Two toothed belts run along the side of a welding robot's forearm and need a cover that keeps out spatter and dust to IP54. It sits on a flat machined rim with M4 threads. Measured back from the wrist axis and up from the forearm's axis, they lie at (445, 40), (445, -28), (445, -96), (374, -109.5), (295, -78.3), (190, -45.7), (82, -39), (82, 39), (190, 40.6) and (320, 45.8) mm, with two more ahead of the wrist axis on a 39 mm radius at ±45°. Turning parts stand proud of the rim by 7 mm at two motors, at (397, -42) and (328, -34) mm, and by 4 mm at the wrist axis. From the second motor to the wrist axis a belt stands 2 mm proud, and reaches 15 mm to either side of the line between them. The cover moves with the arm, so it should be light; it comes off for belt work. 600 a year.

The shape is a long shallow dish that tapers from the motors to the wrist, with a rim wide enough to seal. A flat sheet would foul the pulleys. A sand casting in A356 gives dish and rim in one piece and stands spatter.

Height follows what turns underneath. Over the motors the cover stands 16 mm above the rim, and with a 4 mm wall it clears the 7 mm shaft ends by about 4 to 5 mm. Towards the wrist it drops to 12 mm, where 4 mm again remains. Sideways the belt passes the inner wall by about 2.4 mm at the closest.

The sides have 3° of draft so the pattern draws cleanly. The rim is about 12 mm wide and is milled flat for a film of sealant. Twelve screws keep it pressed down all round, and each sits in an 11 mm spot face that leaves 7 mm of metal under its head.

CAD program (build123d, mm):

```python
"""Belt cover, in the forearm's frame: x forward, z up, the wrist axis at x = 630 and z = 0.

The rim's face lies at y = -98, and the cover stands out from it toward -y.
"""

import math
from dataclasses import dataclass, replace
from build123d import *

FOREARM_L = 630
PITCH = {3: 0.5, 4: 0.7, 5: 0.8, 6: 1, 8: 1.25, 10: 1.5, 12: 1.75, 16: 2, 20: 1.5}  # M20 is a fine thread
TAP_DRILL = {3: 2.5, 4: 3.3, 5: 4.2, 6: 5, 8: 6.8, 10: 8.5, 12: 10.2, 16: 14, 20: 18.5}
CLEARANCE = {3: 3.4, 4: 4.5, 5: 5.5, 6: 6.6, 8: 9, 10: 11, 12: 13.5, 16: 18}
COUNTERBORE = {3: 6.5, 4: 8, 5: 10, 6: 11, 8: 15, 10: 18, 12: 20}
WAYS = {"X": Vector(1, 0, 0), "Y": Vector(0, 1, 0), "Z": Vector(0, 0, 1)}


def point(axis, level, at=(0, 0)):
    """The point at `level` along an axis; `at` gives the two other coordinates, in the order x, y, z."""
    place = list(at)
    place.insert("XYZ".index(axis[-1]), level)
    return Vector(*place)


def way(axis):
    return WAYS[axis[-1]] * (-1 if axis[0] == "-" else 1)


def facing(axis, level, at=(0, 0)):
    """A place whose z looks along the axis."""
    return Plane(point(axis, level, at), x_dir=point(axis, 0, (1, 0)), z_dir=way(axis)).location


def across(axis, level):
    """The sketch plane square to an axis, with the two other coordinates as its own."""
    return {"X": Plane.YZ.offset(level), "Y": Plane.XZ.offset(-level), "Z": Plane.XY.offset(level)}[axis[-1]]


def polar(radius, angle, at=(0, 0)):
    return at[0] + radius * math.cos(math.radians(angle)), at[1] + radius * math.sin(math.radians(angle))


def outline(corners, inset=0.0):
    """A face through corners (u, v, radius), counter-clockwise, drawn in by `inset` all round."""
    spots, turns = [Vector(c[0], c[1]) for c in corners], []
    for k, corner in enumerate(corners):
        a, b = (spots[k] - spots[k - 1]).normalized(), (spots[(k + 1) % len(spots)] - spots[k]).normalized()
        angle = math.atan2(a.cross(b).Z, a.dot(b))
        inward = (Vector(-a.Y, a.X) + Vector(-b.Y, b.X)).normalized()
        tip = spots[k] + inward * (inset / math.cos(angle / 2))
        radius = max(corner[2] - math.copysign(1, angle) * inset, 0.5) if len(corner) > 2 and corner[2] else 0
        leg, rise = radius * abs(math.tan(angle / 2)), math.copysign(radius / math.cos(angle / 2) - radius, angle)
        turns.append((tip - a * leg, tip + inward * rise, tip + b * leg))
    edges = []
    for k, (start, middle, end) in enumerate(turns):
        if (end - start).length > 1e-6:
            edges.append(Edge.make_three_point_arc(start, middle, end))
        if (turns[(k + 1) % len(turns)][0] - end).length > 1e-6:
            edges.append(Edge.make_line(end, turns[(k + 1) % len(turns)][0]))
    return Face(Wire(edges))


def prism(corners, axis, start, end, draft=0.0, edge=0.0, inset=0.0, mode=Mode.ADD):
    """Extrudes an outline along an axis. It narrows from start to end by `draft`, and `edge` rounds the far rim."""
    if not draft and not edge:
        return extrude(across(axis, start) * outline(corners, inset), end - start, dir=WAYS[axis], mode=mode)
    far = across(axis, end) * outline(corners, inset + abs(end - start) * math.tan(math.radians(draft)))
    solid = Solid.make_loft([(across(axis, start) * outline(corners, inset)).outer_wire(), far.outer_wire()], ruled=True)
    if edge:
        solid = solid.fillet(edge, solid.edges().filter_by_position(Axis((0, 0, 0), WAYS[axis]), end - 0.01, end + 0.01))
    return add(solid, mode=mode)


def turned(profile, axis="Z", at=(0, 0), mode=Mode.ADD):
    """Revolves a closed profile of corners (radius, level, fillet) about an axis."""
    centre, radial = point(axis, 0, at), point(axis, 0, (1, 0))
    plane = Plane(centre, x_dir=radial, z_dir=radial.cross(WAYS[axis]))
    return revolve(plane * outline(profile), Axis(centre, WAYS[axis]), mode=mode)


def bore(d, axis, start, end, at=(0, 0), lead=0.0):
    """Takes a cylinder out, with a lead-in chamfer at its start."""
    mouth = [(d / 2 + lead, start), (d / 2, start + math.copysign(lead, end - start))] if lead else [(d / 2, start)]
    return turned([(0, start), *mouth, (d / 2, end), (0, end)], axis, at, Mode.SUBTRACT)


@dataclass(frozen=True)
class Holes:
    """A pattern of holes whose mouths lie at `level` and look along `axis`."""

    axis: str
    level: float
    points: tuple
    size: float  # the screw's thread; of plain and reamed holes, the diameter
    depth: float
    kind: str = "clear"  # clear, tapped (blind), nut (tapped through), plain or reamed
    sunk: float = 0  # depth of a counterbore
    runout: float = 2.5  # pitches that a blind tapped hole is drilled past its thread

    @property
    def d(self):
        return CLEARANCE[self.size] if self.kind == "clear" else self.size

    @property
    def drilled(self):
        return self.depth + self.runout * PITCH[self.size] if self.kind == "tapped" else self.depth

    def places(self, below=None):
        """Where the screws' heads bear, or so far below the mouths."""
        drop = self.sunk if below is None else below
        return [facing(self.axis, self.level, at) * Pos(0, 0, -drop) for at in self.points]

    def threads(self):
        return [dict(male=False, d=self.size, pitch=PITCH[self.size], **{"from": tuple(a.position), "to": tuple(b.position)})
                for a, b in zip(self.places(0), self.places(self.depth))]


def drill(*patterns):
    for holes in patterns:
        profile = [(holes.d / 2, 0), (holes.d / 2, -holes.depth)]
        if holes.sunk:
            head = COUNTERBORE[holes.size] / 2
            profile[:1] = [(head, 0), (head, -holes.sunk), (holes.d / 2, -holes.sunk)]
        if holes.kind == "tapped":
            core = TAP_DRILL[holes.size] / 2
            profile += [(core, -holes.depth), (core, -holes.drilled), (0, -holes.drilled - 0.6 * core)]
        else:
            profile.append((0, -holes.depth - 0.3 * holes.d * (holes.kind == "reamed")))
        tool = Solid.revolve(Plane.XZ * outline([(0, 0), *profile]), 360, Axis.Z)
        with Locations(*holes.places(0)):
            add(tool, mode=Mode.SUBTRACT)


ROOT_X = 160
ROOT_D = 194
ROOT_T = 18
BEND = (FOREARM_L, 0)
COVER_SEAT_Y = -98
WRIST_R = 47
COVER = [(ROOT_X + ROOT_T + 2, -109, 10), (262, -115, 30), (402, -55, 120), (500, -44, 200), (FOREARM_L + 44, -44, 44), (FOREARM_L + 44, 44, 44),
         (480, 44, 200), (ROOT_X + ROOT_T + 2, 56, 10)]
COVER_RIM = 10
COVER_T = 4
COVER_OUTER_Y = -110
COVER_NOTCH = 11
COVER_PANEL_Y, COVER_CREASES = -114, (284, 402)  # it is raised over the motors; its inside lies at least 4 above all that turns
BELT_COVER_TAPS = Holes("-Y", COVER_SEAT_Y,
                        ((185, 40), (185, -28), (185, -96), (256, -109.5), (335, -78.3), (440, -45.7), (548, -39), polar(39, -45, BEND), polar(39, 45, BEND),
                         (548, 39), (440, 40.6), (310, 45.8)), 4, 8, "tapped")
BELT_COVER_HOLES = replace(BELT_COVER_TAPS, level=COVER_SEAT_Y - 7, depth=7, kind="clear")


def cover_shell(corners, draft, inset, wall, edge):
    """The cover's outside, or the room that lies `wall` under it."""
    rim, panel, low, end = COVER_SEAT_Y + 2, COVER_PANEL_Y + wall, COVER_OUTER_Y + wall, FOREARM_L + 2 * WRIST_R
    with BuildPart() as shell:
        prism(corners, "Y", rim, panel - 1, draft, inset=inset)
        prism([(ROOT_X, panel), (COVER_CREASES[0], panel, 200), (COVER_CREASES[1], low, 200), (end, low), (end, 0), (ROOT_X, 0)], "Z", -ROOT_D, ROOT_D,
              mode=Mode.INTERSECT)
        top = [e for face in shell.faces() if face.normal_at().Y < -0.9 for e in face.edges()]
        fillet([e for e in top if top.count(e) == 1], edge)
    return shell.part


def belt_cover_body():
    return cover_shell(COVER, 3, 0, 0, 6)


def belt_cover_room():
    return cover_shell([(x, z, max(r, 20)) for x, z, r in COVER], 3, COVER_RIM + 2.5, COVER_T, 2)


with BuildPart() as cover:
    add(belt_cover_body())
    add(belt_cover_room(), mode=Mode.SUBTRACT)
    split(bisect_by=across("Y", COVER_SEAT_Y), keep=Keep.TOP)
    for at in BELT_COVER_HOLES.points:
        bore(COVER_NOTCH, "Y", COVER_PANEL_Y, BELT_COVER_HOLES.level, at)
    drill(BELT_COVER_HOLES)

result = cover.part
```
